- Stores slack fibre on the floor of an enclosure's drawer, which slides and tilts 41 degrees.
- Bend radius at least 30 mm.
- Turns must stay on when the drawer hangs, and be laid in by hand from above.
- Datum: an M4 stud standing 6.5 mm above a 1.5 mm steel floor, with a 4.4 mm hole 18 mm behind it against turning. The nut is 3.2 mm high.
- Room: cassettes pass 53 mm above the floor. A cable-tie bridge is 77 mm behind the stud, and a second spool's stud 219 mm to the side.
- Load: the fibre's weight and a fingertip.
- Flame class V-0, no sharp edges or flash where fibre lies.
- Quantity: 8,000 a year.

The loads are small and the shape is all guides, so this is a single moulding in V-0 ABS.

The drum's radius is 31 mm at the top and grows slightly toward the base with the draft, so turns wound on it keep the 30 mm asked. They bridge the shallow flats that the mould leaves in the drum under the tabs. Its wall grows from 2.2 mm at the top to 3.4 mm at the base, and is 1.6 mm at the flats. V-0 holds only from the thickness that a grade is listed at, often 1.5 mm: a wall of 2 mm at the top would leave 1.4 mm at the flats, 0.1 mm too little. The ABS must be listed V-0 at 1.6 mm or less. The hollow middle gives access to the nut. The 2.5 mm base leaves 4 mm of stud for the 3.2 mm nut.

Four tabs reach out from the drum to a radius of 46 mm and keep the turns down when the drawer tilts. Between them, four hooks rise from the base and reach inward over the turns. Fibre goes in through the 8 mm gap between the drum and the hooks' tips, and lies in the 15 mm between the drum and their uprights. At 36 mm high, the spool stays 17 mm below the cassettes.

The base has windows under every tab and hook. The mould reaches up through them, so the overhangs need no slides. But its two halves meet along edges that the fibre touches, and square edges there would miss the brief. So the upper edges of the windows, the inner edges of the hooks' uprights and the lower edges of the tabs and hooks have a 0.5 mm round. The rounds beside the flats follow the flats' depth, from 1.1 mm at the base to 0.1 mm under the tabs, and meet the drum at a blunt angle of about 155 degrees. The drum's outer root is square, so that the windows' rounds can run right up to it; its inner root has a 1 mm cove.

The spools must come free of flash on all these edges. A round that ends flush with the mould's core would leave a feather edge of steel beside it, which soon breaks and lets flash through. So the windows in the base leave room for the core above it to be 0.5 mm narrower on each side, which gives the round a step to end on. At the flats the core must shape the whole round, which leaves a step of only 0.3 mm there; at the uprights the two halves must meet midway round the edge. A 4 mm peg, as long as the floor is thick, stops the spool turning.

The model, in CadQuery:

```python
"""Spool."""

from math import radians, tan
import cadquery as cq

T = 1.5
WALL, ROOT_R, DRAFT = 2.5, 1, 1
SLOPE = tan(radians(DRAFT))
M4_CLEAR = 4.5
PEG_D = 4
SPOOL_R = 52
SPOOL_H = 36
SPOOL_PEG = 18
DRUM_R, DRUM_WALL, SPOOL_TAB_R, SPOOL_TAB_W = 31, 2.2, 46, 10  # the wall leaves 1.6 at the flats, for V-0
HOOK_R, HOOK_W, HOOK_LEAN = (38.5, 51), 16, 2
ROUND, FLAT_ROUND = 0.5, (1.1, 0.13)  # on edges that fibre touches; beside a flat, at its foot and its top


def around(block, start=0):
    """Four copies about the spool's axis."""
    return [block.rotate((0, 0, 0), (0, 0, 1), start + turn) for turn in (0, 90, 180, 270)]


def base_window(x0, x1, wide):
    """An opening in the base, wider than the mould's core above it."""
    return (
        cq.Workplane("XY", origin=(x0, 0, 0))
        .box(x1 - x0, wide, WALL, centered=(False, True, False))
        .edges("|Z")
        .fillet(ROOT_R)
    )


def drum_flat():
    """The core's room at the drum under a tab; its flared sides leave the drum's edges round."""
    high, lean = SPOOL_H - WALL + ROUND, SPOOL_H * SLOPE
    foot = (DRUM_R - 0.6 - lean, SPOOL_TAB_W / 2 + 0.5 + lean, FLAT_ROUND[0], high)
    top = (DRUM_R - 0.6, SPOOL_TAB_W / 2 + 0.5, FLAT_ROUND[1], 0)
    block = cq.Workplane("XY")
    for x, half, r, up in (foot, top):
        bow, end = r * 0.5**0.5, half + r
        block = (
            block
            .moveTo(x, half)
            .threePointArc((x + bow, end - bow), (x + r, end))
            .lineTo(SPOOL_TAB_R, end)
            .lineTo(SPOOL_TAB_R, -end)
            .lineTo(x + r, -end)
            .threePointArc((x + bow, bow - end), (x, -half))
            .close()
            .workplane(offset=up)
        )
    return block.loft(ruled=True)


def touches_fibre(edge):
    """The inner and lower edges of a hook on the x axis."""
    at = edge.Center()
    return at.x < HOOK_R[1] - WALL and 0.1 < at.z < SPOOL_H - WALL + 0.1 and (abs(at.y) > 1 or at.x < HOOK_R[0] + 1)


bore, lean = DRUM_R - DRUM_WALL, SPOOL_H * SLOPE
inside, under = HOOK_R[1] - WALL, SPOOL_H - WALL

# The base, with a window under every tab and hook
base = cq.Workplane("XY").circle(SPOOL_R).circle(M4_CLEAR / 2).extrude(WALL)
tab_window = base_window(DRUM_R - 0.6 - lean - ROUND, SPOOL_TAB_R + 1 + lean + ROUND, SPOOL_TAB_W + 1 + 2 * (lean + FLAT_ROUND[0]))
hook_window = base_window(HOOK_R[0] - 1 - lean - ROUND, inside + 0.2, HOOK_W + 2.5)
for window in around(tab_window) + around(hook_window, 45):
    base = base.cut(window)
base = (
    base
    .faces(">Z")
    .edges()
    .filter(lambda e: abs(e.Center().x) + abs(e.Center().y) > 1)  # not the rim or the bore
    .fillet(ROUND)
)

# The drum closes the inner ends of the tabs' windows
drum = (
    cq.Workplane("XZ")
    .polyline([(bore - lean, 0), (DRUM_R + lean, 0), (DRUM_R, SPOOL_H), (bore, SPOOL_H)])
    .close()
    .revolve(360, (0, 0), (0, 1))
)
for flat in around(drum_flat()):
    drum = drum.cut(flat)
spool = (
    base
    .union(drum)
    .edges("%CIRCLE")
    .filter(lambda e: abs(e.Center().z - WALL) < 0.01 and M4_CLEAR < e.radius() < bore)
    .fillet(ROOT_R)
)

# Four tabs reach out from the drum, four hooks reach in from the rim
tabs = (
    cq.Workplane("XY", origin=(0, 0, under))
    .box(2 * SPOOL_TAB_R, SPOOL_TAB_W, WALL, centered=(True, True, False))
    .edges("|Z")
    .fillet(3)
    .faces("<Z")
    .edges()
    .fillet(ROUND)
    .cut(cq.Workplane("XY").circle(DRUM_R - DRUM_WALL / 2).extrude(SPOOL_H + 1))
)
spool = spool.union(tabs).union(tabs.rotate((0, 0, 0), (0, 0, 1), 90))

hook_sides = (
    cq.Workplane("YZ")
    .polyline([(-HOOK_W / 2, 0), (HOOK_W / 2, 0), (SPOOL_TAB_W / 2, SPOOL_H), (-SPOOL_TAB_W / 2, SPOOL_H)])
    .close()
    .extrude(SPOOL_R)
)
hook = (
    cq.Workplane("XZ", origin=(0, HOOK_W, 0))
    .polyline([
        (inside, 0), (HOOK_R[1], 0), (HOOK_R[1] - HOOK_LEAN, SPOOL_H), (HOOK_R[0] + lean, SPOOL_H),
        (HOOK_R[0] + lean - WALL * SLOPE, under), (inside - HOOK_LEAN, under),
    ])
    .close()
    .extrude(2 * HOOK_W)
    .edges(cq.NearestToPointSelector((inside - HOOK_LEAN, 0, under)))
    .fillet(ROOT_R)
    .intersect(hook_sides)
)
hook = hook.edges().filter(touches_fibre).fillet(ROUND)
for copy in around(hook, 45):
    spool = spool.union(copy)

peg = cq.Workplane("XY", origin=(0, SPOOL_PEG, -T)).circle(PEG_D / 2).extrude(T)
result = spool.union(peg)
```
